To settle packs, a crate is shaken 3 mm up and down, 15 times a second, by a motor and connecting rod. We need the piece on the motor shaft that makes this stroke.

The shaft end is 19 mm in diameter and 40 long, with a shoulder, a 6 mm key and an M6 thread in its end. The rod's ball bearing is 30 x 55 x 13 mm; its near side must stand 28.5 mm from the shaft's shoulder. An end screw with a 4 mm washer, 35 mm across, is to hold everything on the shaft.

A 25 kg crate on a hinged deck, shaken at up to 1.4 g, loads the bearing with up to 450 N. Motor torque peaks at 7.5 N m. It runs in dust for whole shifts. Thirty a year.

A 3 mm stroke needs 1.5 mm of throw. The part is turned from C45 bar, and its 19 mm bore is then drilled and reamed 1.5 mm off centre in a jig.

A 35 mm collar, 28.5 mm long, reaches from the shaft's shoulder to the bearing and gives it a face to sit against. The seat is 30 mm k5, a light press fit, because the inner ring turns under the load. The model has it at 30.006 mm, near the middle of k5; it must be finished to between 30.002 and 30.011 mm, and 30.012 mm would already be 0.001 mm over. It is 12.5 mm long, half a millimetre less than the bearing, so the washer clamps the inner ring and, through it, the whole part.

The keyway is broached on the side away from the bore's offset. The thinnest wall under the bearing is then 3.8 mm, at the keyway's corners, and 4.0 mm opposite. With the keyway on the other side only about 1 mm would remain.

The model, in CadQuery:

```python
"""Eccentric. Carries a 6006 bearing on a k5 seat; the keyed bore is off its middle by the throw. The end screw clamps it and the inner ring. z = 0 is the collar's face against the bearing; the shaft's shoulder is at z = -28.5."""

import cadquery as cq

KEY_WIDTH, KEY_IN_HUB = 6, 2.8  # DIN 6885, by the shaft's diameter
EYE_W = 15
CRANK_THROW = 1.5
SHAKER_FACE = -34
SHAKER_SHAFT = (19, 40)
CRANK_BEARING = (30, 55, 13)


def keyed_bore(d, x, bottom, top):
    """An H7 bore along Z, with its keyway toward X."""
    reach = d / 2 + KEY_IN_HUB
    return (
        cq.Workplane("XY", origin=(x, 0, bottom))
        .circle(d / 2)
        .extrude(top - bottom)
        .moveTo(reach / 2, 0)
        .rect(reach, KEY_WIDTH)
        .extrude(top - bottom)
    )


CRANK_Y = EYE_W / 2 - CRANK_BEARING[2]

(bore, _, width), back = CRANK_BEARING, SHAKER_FACE - CRANK_Y
seat, end = (bore + 0.006) / 2, width - 0.5  # k5 is 0.002 to 0.011 over the bore

result = (
    cq.Workplane("XZ")
    .polyline([(0, back), (17, back), (17.5, back + 0.5), (17.5, 0), (seat, 0), (seat, end - 0.5), (seat - 0.5, end), (0, end)])
    .close()
    .revolve(360, (0, 0, 0), (0, 1, 0))
    .cut(keyed_bore(SHAKER_SHAFT[0], -CRANK_THROW, back - 1, end + 1))
)
```
